In a server drive's plug, eleven contacts must touch the host's socket 0.5 mm before the other eleven in their row, whose tips lie 1.4 mm behind the drive's front face. Heights are from the drive's bottom face: the socket's springs press on a contact face 2.85 mm up, and the rear end is soldered to the board's upper face, 2.3 mm up, on at least 1.5 mm of flat length that ends within 12.5 mm of the front. The moulded body that holds the contact ends 7.8 mm back, the board begins at 8.4 mm, neighbours stand at 1.27 mm pitch, one of the eleven, an earth, also has an earth contact of the drive's second port 0.775 mm beside it, middle to middle, whose 0.45 mm wide tail is soldered to the same face, and another of the eleven carries 0.7 A at start-up; 22,000,000 a year, plugged in live.

Since the springs are in the socket, this contact can be a rigid blade. Brass C260, 0.4 mm thick, conducts and stamps well; gold plating keeps the face from tarnishing.

The tip lies 0.9 mm behind the front face, which gives the 0.5 mm lead. Its corners are cut back to guide the spring. The blade is 0.84 mm wide and leaves 0.43 mm to its neighbour. Behind 6.2 mm it narrows to 0.5 mm, which widens the gap at the solder to 0.77 mm, against bridges. Beside the second port's earth the gap is only 0.775 - 0.25 - 0.225 = 0.3 mm; both contacts there are earths, so a bridge between them does no harm.

The step to the board is 0.55 mm high. It starts at 8.3 mm, clear of the moulded body, and bends by 35° over inner radii of 0.5 mm, more than the strip's thickness. That leaves about 2.5 mm of flat tail, ending at 12 mm.

The narrow tail is the hot spot: 0.7 A / (0.5 x 0.4) = 3.5 A/mm².

CAD program (OpenSCAD, mm):

```openscad
/*
Long contact, drawn with the drive's bottom face up.

y = 0 is the drive's front face and z = 0 the middle of the blade, whose top side here meets the springs.
HEIGHT, BOARD_Z and PLUG_Z are measured from the drive's top face.
*/

$fn = 96;

HEIGHT = 25.8;
BOARD_Z = 23.5;
PLUG_Z = HEIGHT - 3.5;

tip = 0.9;
width = 0.84;
t = 0.4;
z = PLUG_Z + 0.45;
radius = 0.5;
angle = 35;

JOG_Y = 8.3;
TAIL_Y = 12;
TAIL_W = 0.5;

// A contact's step up to the board: its height, and the straight between its two bends.
rise = BOARD_Z - t / 2 - z;
straight = (rise - (2 * radius + t) * (1 - cos(angle))) / sin(angle);

// Points of an arc about centre, from angle a to angle b.
function arc(centre, r, a, b) =
    let (steps = ceil($fn * abs(b - a) / 360))
    [for (i = [0:steps])
        let (v = a + (b - a) * i / steps)
        centre + r * [cos(v), sin(v)]];

module contact_outline() {
    blade = width / 2;
    tail = TAIL_W / 2;
    half = [
        [blade - 0.12, tip],
        [blade, tip + 0.3],
        [blade, 6.2],
        [tail, 6.6],
        [tail, TAIL_Y]
    ];
    polygon(concat(
        half,
        [for (i = [len(half) - 1:-1:0]) [-half[i].x, half[i].y]]
    ));
}

// The bent strip of a contact, seen in (y, z), with the middle of the blade at z = 0.
module contact_strip() {
    inner = radius;
    outer = radius + t;
    over_y = JOG_Y + (inner + outer) * sin(angle) + straight * cos(angle);
    end = TAIL_Y + 1;
    lower_bend = [JOG_Y, t / 2 + inner];
    upper_bend = [over_y, rise - t / 2 - inner];

    rotate([90, 0, 90])
        linear_extrude(height = 1, center = true)
            polygon(concat(
                // underside
                [[0, -t / 2]],
                arc(lower_bend, outer, -90, angle - 90),
                arc(upper_bend, inner, 90 + angle, 90),
                [[end, rise - t / 2]],
                // top side
                [[end, rise + t / 2]],
                arc(upper_bend, outer, 90, 90 + angle),
                arc(lower_bend, inner, angle - 90, -90),
                [[0, t / 2]]
            ));
}

intersection() {
    contact_strip();
    translate([0, 0, -1])
        linear_extrude(height = 6)
            contact_outline();
}
```
